We need the fore-and-aft members that join the corner posts of a small outdoor robot. The posts are 20 mm square, and their facing sides stand 330 mm apart. The same member serves at two levels, left and right.

At the bottom it lies on a flat plate, held from below by M5 screws 27, 93, 215 and 295 mm from the front post. At the upper level, angle brackets sit under it in both corners, with M5 screws 12.5 mm from each post. A sheet floor lies on top there, with M4 screws 105 mm from each post.

Take 100 N down at mid-span as the worst load. Positions should stay adjustable during assembly. Forty pieces a year.

Screws arrive from below at one level and from both above and below at the other, and all should stay adjustable. Stock 20 x 20 profile in 6063-T6 with a slot in every face answers this: slot nuts go wherever a screw comes, and one piece serves all four places whichever way up it is fitted.

It is sawn square to 330 mm, the distance between the posts, and needs no drilling or tapping. The slot opening is 6.2 mm, for common M4 and M5 nuts.

The section has a second moment of about 7,400 mm⁴. With 100 N in the middle the stress is 100 x 330/4 x 10/7,400 = 11 MPa, so a larger profile would only add weight. The bare aluminium stands the weather without a coating.

The part in CadQuery (millimetres):

```python
"""Side rail."""

import cadquery as cq

HALF, PROFILE = 185, 20
SLOT_W, SLOT_LIP, SLOT_ROOM, SLOT_WALL, SLOT_DEPTH, CORE_D = 6.2, 1.6, 10.5, 3.7, 6.1, 4.2
RAIL_SLOTS = (0, 90, 180, 270)
INNER = HALF - PROFILE

h = PROFILE / 2
flank = [
    (h + 1, SLOT_W / 2),
    (h - SLOT_LIP, SLOT_W / 2),
    (h - SLOT_LIP, SLOT_ROOM / 2),
    (h - SLOT_WALL, SLOT_ROOM / 2),
    (h - SLOT_DEPTH, SLOT_ROOM / 2 + SLOT_WALL - SLOT_DEPTH),
]
slot = (
    cq.Workplane("YZ")
    .workplane(offset=-INNER)
    .polyline([*flank, *[(x, -y) for x, y in flank[::-1]]])
    .close()
    .extrude(2 * INNER)
)

rail = (
    cq.Workplane("XY")
    .box(2 * INNER, PROFILE, PROFILE)
    .edges("|X")
    .fillet(1)
    .faces(">X")
    .workplane(origin=(0, 0, 0))
    .hole(CORE_D)
)
for angle in RAIL_SLOTS:
    rail = rail.cut(slot.rotate((0, 0, 0), (1, 0, 0), angle))

result = rail
```
